The take-up roll draws the finished cloth off a loom at up to 1.3 rpm. At its driven end, a journal joins the roll's tube to a bearing and a gear wheel. Distances are in mm outward from the side frame's inner face.
- Tube: structural steel, ends at −138. Its socket, 132 in diameter, reaches in to a step at −174.
- Bearing holder: begins at −14. Its seal runs on a 50 shaft from −12 to −4; the bearing, 50 bore, lies from −3 to 17.
- Wheel: hub bore 50 from 17 to 80, with a keyway for a key 14 x 9 x 40. Its teeth are centred at 57, on a pitch radius of 96. It must be held endwise.
- Load: 530 N m through the wheel, 800 at peak; the cloth pulls 4 kN across the roll, half at each end.
- The wheel runs in oil, under a cover at 120.
- 400 a year.

The journal becomes one piece with the tube, so it is structural steel S355, which welds well. It is turned, keyed, and ground on its seats.

A disc 131.9 mm in diameter and 30 thick fills the socket up to the step. It ends 6 inside the tube, which leaves a corner for the weld.

At peak the teeth push with 800 / 0.096 / cos 20° = 8.9 kN, 50 outside the bearing's middle; the cloth adds 2 kN on 151. That bends the 60 neck by at most 0.75 kN m and the 50 shaft, 6 short of the holder, by 0.5: 35 and 41 MPa. With the torque's twist, 19 and 33 MPa in shear, that makes 48 and 70, which S355 stands easily.

The bearing's seat is 50.015, for a tight inner ring. Beyond 17 the shaft is 49.98, so the wheel slides on. At peak the key carries 800 / 0.025 = 32 kN on about 117 mm² of the shaft's slot, 274 MPa. S355 stands that, but narrowly: in so thick a bar it yields at 295.

The end is tapped M12, 32 deep, to hold the wheel.

CAD program (FreeCAD, mm):

```python
"""Gear journal. Welded into the roll's tube; x = 0 at the frame's inner face."""

import FreeCAD as App
import Part
from FreeCAD import Vector

INNER = 1150
SEAT, SLIP = 0.015, 0.02  # k6 under a bearing's inner ring, g6 under a keyed hub
END_PLATE_T = 20
JOURNAL_D = 50
HOLDER_SHOULDER = 17
ROLL_HALF = 1012
JOURNAL_PLUG = (132, ROLL_HALF - 36, ROLL_HALF - 6)
GEAR_END = 80
JOURNAL_KEY = 23
END_TAP = 32
KEYS = {25: (8, 7, 4, 3.3, 40), 30: (8, 7, 4, 3.3, 40), 35: (10, 8, 5, 3.3, 50), 38: (10, 8, 5, 3.3, 50), 50: (14, 9, 5.5, 3.8, 40)}


def shaft(start, steps, lead=1):
    """A stepped shaft of (diameter, end), chamfered at both ends."""
    profile, at = [], start
    for diameter, end in steps:
        profile, at = profile + [(at, diameter / 2), (end, diameter / 2)], end
    first, last = profile[0][1], profile[-1][1]
    profile = [(start, 0), (start, first - lead), (start + lead, first), *profile[1:-1], (at - lead, last), (at, last - lead), (at, 0), (start, 0)]
    face = Part.Face(Part.makePolygon([Vector(x, r, 0) for x, r in profile]))
    return face.revolve(Vector(0, 0, 0), Vector(1, 0, 0), 360)


def key_seat(diameter, x):
    width, height, depth, _, length = KEYS[diameter]
    z, r = diameter / 2 - depth, width / 2
    left, right = x - length / 2 + r, x + length / 2 - r
    slot = Part.Wire([
        Part.LineSegment(Vector(left, -r, z), Vector(right, -r, z)).toShape(),
        Part.Arc(Vector(right, -r, z), Vector(right + r, 0, z), Vector(right, r, z)).toShape(),
        Part.LineSegment(Vector(right, r, z), Vector(left, r, z)).toShape(),
        Part.Arc(Vector(left, r, z), Vector(left - r, 0, z), Vector(left, -r, z)).toShape(),
    ])
    return Part.Face(slot).extrude(Vector(0, 0, 2 * height))


end = GEAR_END

plug, inside, outside = JOURNAL_PLUG
part = shaft(inside - INNER, [(plug - 0.1, outside - INNER), (60, -END_PLATE_T), (JOURNAL_D + SEAT, HOLDER_SHOULDER), (JOURNAL_D - SLIP, end)])  # shaft seat 6210
part = part.cut(key_seat(JOURNAL_D, end - JOURNAL_KEY))
part = part.cut(Part.makeCylinder(12 / 2, END_TAP, Vector(end - END_TAP, 0, 0), Vector(1, 0, 0)))

result = part
Part.show(result)
```
